Stacked sheets form the 90 mm long core that carries a servo motor's magnets and closes their magnetic circuit: 180 in each motor, 1,800,000 a year. About the shaft axis, each sheet is shrunk on a 28.05 mm seat and carries eight magnets, 20 mm wide with flat backs and 4 mm thick, which with 0.3 mm of binding tape over their crowns must end at 61 mm diameter. The rear half of the core has to stand 7.5° round from the front half, set by rods during stacking; the core passes 18 N m at peak and turns at 3000 rpm.

Nearly two million alike pieces a year justify a progressive die. The count and core length give 0.5 mm sheet, and M400-50A keeps eddy losses from the stator's slots low.

The flats follow from the outside: 61/2 − 0.3 − 4 = 26.2 mm from the axis, or 52.4 mm across. Each is 20.2 mm wide between pips 0.8 mm high. The pips place the magnets for gluing and give the weld seams somewhere to run. The 28 mm bore grips the shaft by 0.05 mm.

Eight 6 mm holes on a 41 mm circle take the rods. They sit 3.75° off the middle of the flats, so a half core that is turned over stands 7.5° from the other, and one die makes both halves. Near the middle of a magnet the flux parts to left and right, so the holes disturb it least there.

The part in CadQuery (millimetres):

```python
"""Rotor lamination."""

import math
import cadquery as cq

CORE_BORE = 28
SHEET = 0.5
POLES = 8
STAGGER = 7.5
CORE_FLATS, CORE_PIP_H, CORE_HOLE_D, CORE_HOLE_CIRCLE = 52.4, 0.8, 6, 41
CORE_HOLE_TURN = STAGGER / 2  # the rear pack is turned over, so that rods through both packs' holes set the stagger
MAGNET_W = 20
u, v = CORE_FLATS / 2, MAGNET_W / 2 + 0.1


def turn(point, angle):
    """A point turned about the origin."""
    c, s = math.cos(math.radians(angle)), math.sin(math.radians(angle))
    return (point[0] * c - point[1] * s, point[0] * s + point[1] * c)


def core_corners():
    """Outline of a rotor sheet: eight flats for the magnets, with a pip between each two."""
    flat = [(u + CORE_PIP_H, -v), (u, -v), (u, v), (u + CORE_PIP_H, v)]
    return [turn(p, k * 360 / POLES) for k in range(POLES) for p in flat]


# the pips' outer corners lie farther out than the ends of the flats
pip_radius = math.hypot(u + CORE_PIP_H / 2, v)

sheet = (
    cq.Workplane("XY")
    .polyline(core_corners())
    .close()
    .extrude(SHEET)
    .edges("|Z")
    .filter(lambda e: math.hypot(e.Center().x, e.Center().y) > pip_radius)
    .fillet(0.3)
    .faces(">Z")
    .workplane(origin=(0, 0, 0))
    .circle(CORE_BORE / 2)
    .polarArray(CORE_HOLE_CIRCLE / 2, CORE_HOLE_TURN, 360, POLES)
    .circle(CORE_HOLE_D / 2)
    .cutThruAll()
)

result = sheet
```
